This part closes the top of a welded box beam that spans 5,000 mm between its supports and is 5,280 mm long. The side walls are 12 mm thick, 470 mm high and 426 mm apart inside, and a bottom plate as thick as this part lies flush with their lower edges; 14 kN in mid-span may bend the beam by no more than 0.3 mm. Cable trays and chains are fastened on top with M6 screws at 220, 725 and 2,420 mm to both sides of mid-length: 95 and 305 mm behind the beam's front face at the outer and inner places, 155 and 245 mm at 725. Twenty are made a year.

Stiffness decides the thickness here, since the bending stress from 14 kN is only about 6 MPa. With 12 mm plates at top and bottom, the box has a second moment of area of 744 x 10⁶ mm⁴ and sags by FL³/48EI = 0.23 mm. Plates of 8 mm would reach 0.30 mm and use up the whole limit.

The part is a laser-cut rectangle of S235, 5,280 x 426 mm. It fits between the walls and ends flush with their upper edges, so the outer seams can be reached for long welds. Square edges would leave no corner for a fillet and no groove for a butt weld there, so both long upper edges are bevelled 6 mm at 45°.

The twelve M6 holes are tapped straight into the plate. At 12 mm it gives two diameters of thread, and nobody has to reach a nut inside a closed box. They are drilled after welding, which would otherwise shift them.

CAD program (FreeCAD, mm):

```python
"""Beam top flange.

The origin lies at mid-length and mid-width on the underside, 225 mm behind the beam's front face; y points to the rear, z up.
"""

import FreeCAD as App
import Part
from FreeCAD import Vector

LEFT, RIGHT = -1, 1


def grid(us, vs):
    return [(u, v) for u in us for v in vs]


def corners(du, dv):
    return grid((-du / 2, du / 2), (-dv / 2, dv / 2))


def row(count, pitch, centre=0):
    return [centre + (k - (count - 1) / 2) * pitch for k in range(count)]


CHAIN_TAB = 50
CHAIN_SCREWS = 90
BEAM_LENGTH = 5280
BEAM_D = 450
BEAM_T = 12
SEAM_BEVEL = 6  # at 45 degrees; the groove for the butt weld along each wall
Y_CHAIN_Y = 200
Y_CHAIN_FIXED = 750
CROSS_TRAY_SCREWS = corners(210, 2200)
CROSS_TRAY_HOLES = CROSS_TRAY_SCREWS + grid(row(2, CHAIN_SCREWS), [Y_CHAIN_FIXED - CHAIN_TAB / 2 - BEAM_LENGTH / 4])
BEAM_TOP_THREAD = 6
BEAM_TOP_HOLES = [(s * (BEAM_LENGTH / 4 + y), Y_CHAIN_Y - BEAM_D / 2 + x) for s in (LEFT, RIGHT) for x, y in CROSS_TRAY_HOLES]


def slab(width, depth, thickness, bevel):
    """A plate centred on the origin, bevelled along both long top edges."""
    x, y = -width / 2, depth / 2
    outline = Part.makePolygon([
        Vector(x, -y, 0),
        Vector(x, y, 0),
        Vector(x, y, thickness - bevel),
        Vector(x, y - bevel, thickness),
        Vector(x, -y + bevel, thickness),
        Vector(x, -y, thickness - bevel),
        Vector(x, -y, 0),
    ])
    return Part.Face(outline).extrude(Vector(width, 0, 0))


flange = slab(BEAM_LENGTH, BEAM_D - 2 * BEAM_T, BEAM_T, SEAM_BEVEL)
holes = [Part.makeCylinder(BEAM_TOP_THREAD / 2, BEAM_T + 2, Vector(x, y, -1)) for x, y in BEAM_TOP_HOLES]

result = flange.cut(holes)
Part.show(result)
```
